A pulsation dampener on an acid pump needs a flexible wall, with liquid outside and compressed air inside. Heights are from the floor of its bowl, in mm.

- Store at least 50 mL between stops; the free end moves 6 up and 6 down from rest.
- Bowl: 91 bore. On its rim, a sealing ridge of 95 mean diameter tops out at 82.
- The dome's clamping face is at 85.6, with a gland wall of 99.8. An O-ring 92 x 3, on the air side, must be squeezed 20% and press the wall onto the ridge.
- A guide 25 across hangs inside, ending at 30.
- The free end carries a guide stem with an M8 stud 10 long.
- While the pump stands, 4.1 bar of charge acts with no liquid against it.
- 5 to 100 °C (2 bar when hot); no wetted metal or rubber.
- 500 a year.

PTFE meets the liquids and the flexing, but it cannot be injected, so the piece is turned from billet in one part.

At 88 mm outside and 70 mm inside, the mean area is π/4 x 79² = 49 cm², and 12 mm of travel stores 59 mL. The outside clears the bowl by 1.5 mm. Twelve folds share the travel, half a millimetre each way. The plies are 1.3 mm thick and the gaps 1.1 mm, wide enough for a grooving tool and never fully closed in use.

Standing under charge is the worst load: 0.41 x 6.4² / (2 x 1.3²) = 5 MPa in a ply. PTFE creeps at that, so long idle periods should be spent uncharged.

The end is 18 mm thick, to hold the M8 thread and keep 3 mm below the drilled hole. The brim is 1.2 mm thick, which leaves 2.4 mm for the 3 mm O-ring. A raised collar holds that ring from inside.

The model, in FreeCAD:

```python
"""Bellows. Hangs in the bowl by its brim: liquid outside, the air cushion inside. Z points up, and z = 0 lies 32 below the bowl's floor."""

import FreeCAD as App
import Part
from FreeCAD import Vector

M8 = (8, 1.25)
M8_CORE, TAP_PAST, DRILL_PAST = 6.8, 2.5, 5
SQUEEZE = 0.2  # of the cord, at the O-ring that presses the brim down from the air side
SLIP = 0.2
BOWL_BORE = 91
BOWL_FLOOR = 32
BRIM_Z = 114
BELLOWS_OD, BELLOWS_ID, PLY, FOLD_GAP, FOLDS, BELLOWS_END, SWING = 88, 70, 1.3, 1.1, 12, 18, 6
BRIM_D = 99.4
BRIM_T = 1.2
DOME_RING = (92, 3)
CLAMP_Z = BRIM_Z + BRIM_T + DOME_RING[1] * (1 - SQUEEZE)
STEM_STUD = 10
STEM_Z = BOWL_FLOOR + SWING + BELLOWS_END


def turned(*corners):
    """A round piece about Z from the corners (diameter, z) or (diameter, z, fillet) of its section."""
    points = [Vector(c[0] / 2, 0, c[1]) for c in corners]
    half = Part.Face(Part.makePolygon(points + points[:1]))
    piece = half.revolve(Vector(0, 0, 0), Vector(0, 0, 1), 360)
    for d, z, r in (c for c in corners if len(c) == 3):
        rim = [e for e in piece.Edges if isinstance(e.Curve, Part.Circle)
               and abs(e.Curve.Radius - d / 2) < 1e-4 and abs(e.Curve.Center.z - z) < 1e-4]
        piece = piece.makeFillet(r, rim)
    return piece


def band(d, to, middle, width):
    """Corners of a groove or land that steps from diameter d to another and back, z rising."""
    return [(d, middle - width / 2), (to, middle - width / 2), (to, middle + width / 2), (d, middle + width / 2)]


end, pitch = BOWL_FLOOR + SWING, 2 * (PLY + FOLD_GAP)
folds = [STEM_Z + FOLD_GAP / 2 + k * pitch for k in range(FOLDS)]
outside = [c for z in folds for c in band(BELLOWS_OD, BELLOWS_ID + 2 * PLY, z, FOLD_GAP)]
inside = [c for z in folds for c in band(BELLOWS_ID, BELLOWS_OD - 2 * PLY, z + pitch / 2, FOLD_GAP)]
bellows = turned((0, end), (BELLOWS_OD, end, 3), *outside, (BELLOWS_OD, BRIM_Z - 2), (BOWL_BORE - SLIP, BRIM_Z - 2), (BOWL_BORE - SLIP, BRIM_Z),
                 (BRIM_D, BRIM_Z), (BRIM_D, BRIM_Z + BRIM_T), (DOME_RING[0], BRIM_Z + BRIM_T), (DOME_RING[0], CLAMP_Z),
                 (BELLOWS_ID, CLAMP_Z), *reversed(inside), (BELLOWS_ID, STEM_Z), (0, STEM_Z))
for d, depth in ((M8[0], STEM_STUD + TAP_PAST), (M8_CORE, STEM_STUD + DRILL_PAST)):
    bellows = bellows.cut(Part.makeCylinder(d / 2, depth, Vector(0, 0, STEM_Z - depth)))

result = bellows
Part.show(result)
```
